- Presses a workpiece into a lathe chuck as a gripper lets it go. It rides on four sprung pins and yields 5.5 mm.
- Datum: plate centre and underside; jaws travel along x.
- Pins: at x ±38.5, y ±21.5, diameter 6.88, upper ends with two flats 5.8 apart facing ±y. M4 countersunk screws enter them from above. Each pin has only 0.06 a side in its guide, so they must stand parallel.
- Force: 9 N out, 15 N pressed, all pins together. Pressed further, the plate lands on the housing's flat top.
- Fingers up to 28 wide pass through along the x axis, from x ±21 outwards.
- Cover on the housing: 41 x 38, standing 2 proud at the centre.
- Housing width 55; chips and oil mist. 400 a year.

Fingers come through on both sides of the centre, so the plate is an H: two bars 12 mm wide joined by a bridge 36 mm long. Within 55 mm that leaves 31 mm between the bars, 1.5 mm a side beside the widest finger.

With only 9 N to move it, the plate must not splay its pins. Heat treatment after milling could bow it, so I use 42CrMo4 that is sold hardened and tempered. The outline is laser cut, then both faces are milled and ground flat.

Each pin stands in a flat-bottomed seat 1.8 mm deep and 6 mm wide. The floor sets it square and the sides stop it turning, so the screw needs one key from above. Thickness is 5 mm, which leaves 3.2 mm over the seats for the countersunk heads.

A 47 × 39 mm relief, 2.3 mm deep, clears the cover by 0.3 mm and lets the plate land on the housing.

The model, in build123d:

```python
"""Pusher plate."""

from math import radians, tan
from typing import NamedTuple
from build123d import *

class Drilling(NamedTuple):
    """A hole: diameter, depth at full diameter, countersunk mouth, metric thread, its depth, and the point's angle."""
    d: float
    depth: float
    mouth: float = 0
    thread: float = 0
    thread_depth: float = 0
    point: float = 140

    @property
    def tip(self):
        return round(self.d / 2 / tan(radians(self.point / 2)), 3)


def corners(x, y):
    return [(-x, -y), (x, -y), (x, y), (-x, y)]


WIDTH = 55
SEAT_EDGE = 0.3
MOUNT_X = 38.5
PLATE_L, PLATE_T, BAR_W, BRIDGE_L, PLATE_R, PLATE_CORNER = 90, 5, 12, 36, 2.5, 0.6
RELIEF_L, RELIEF_W, RELIEF_H, RELIEF_R = 47, 39, 2.3, 3.5  # clears the cover
PIN_AT = corners(MOUNT_X, (WIDTH - BAR_W) / 2)
PIN_FLATS = 5.8
PIN_SEAT_L, PIN_SEAT_W, PIN_SEAT_H = 9, PIN_FLATS + 0.2, 1.8
PLATE_HOLE = Drilling(4.5, PLATE_T, 9.1)
UP = (0, 0, 1)


def drill(hole, points, facing):
    """Cuts a Drilling at each point of a face that looks toward facing."""
    r, wide = hole.d / 2, (hole.thread or hole.d) / 2
    side = [(hole.mouth / 2, 0), (wide, wide - hole.mouth / 2)] if hole.mouth else [(wide, 0)]
    if hole.thread:
        side += [(wide, -hole.thread_depth), (r, -hole.thread_depth)]
    outline = [(0, 0), *side, (r, -hole.depth), (0, -hole.depth - hole.tip)]
    cutter = Solid.revolve(Face(Wire.make_polygon([(u, 0, v) for u, v in outline])), 360, Axis.Z)
    add([Plane(point, z_dir=facing) * cutter for point in points], mode=Mode.SUBTRACT)


def at_z(points, z):
    return [(x, y, z) for x, y in points]


with BuildPart() as plate:
    with BuildSketch() as outline:
        Rectangle(BRIDGE_L, WIDTH)
        with GridLocations(0, WIDTH - BAR_W, 1, 2):
            Rectangle(PLATE_L, BAR_W)
        chamfer(outline.vertices().filter_by(lambda v: abs(v.X) > BRIDGE_L), PLATE_CORNER)
        fillet(outline.vertices().filter_by(lambda v: abs(v.X) < BRIDGE_L and abs(v.Y) < WIDTH / 2 - 1), PLATE_R)
    extrude(amount=PLATE_T)
    with BuildSketch():
        RectangleRounded(RELIEF_L, RELIEF_W, RELIEF_R)
    extrude(amount=RELIEF_H, mode=Mode.SUBTRACT)
    drill(PLATE_HOLE, at_z(PIN_AT, PLATE_T), UP)
    with BuildSketch():
        with Locations(*PIN_AT):
            SlotOverall(PIN_SEAT_L, PIN_SEAT_W)
    extrude(amount=PIN_SEAT_H, mode=Mode.SUBTRACT)
    chamfer(plate.edges(Select.LAST).group_by(Axis.Z)[0], SEAT_EDGE)

result = plate.part
```
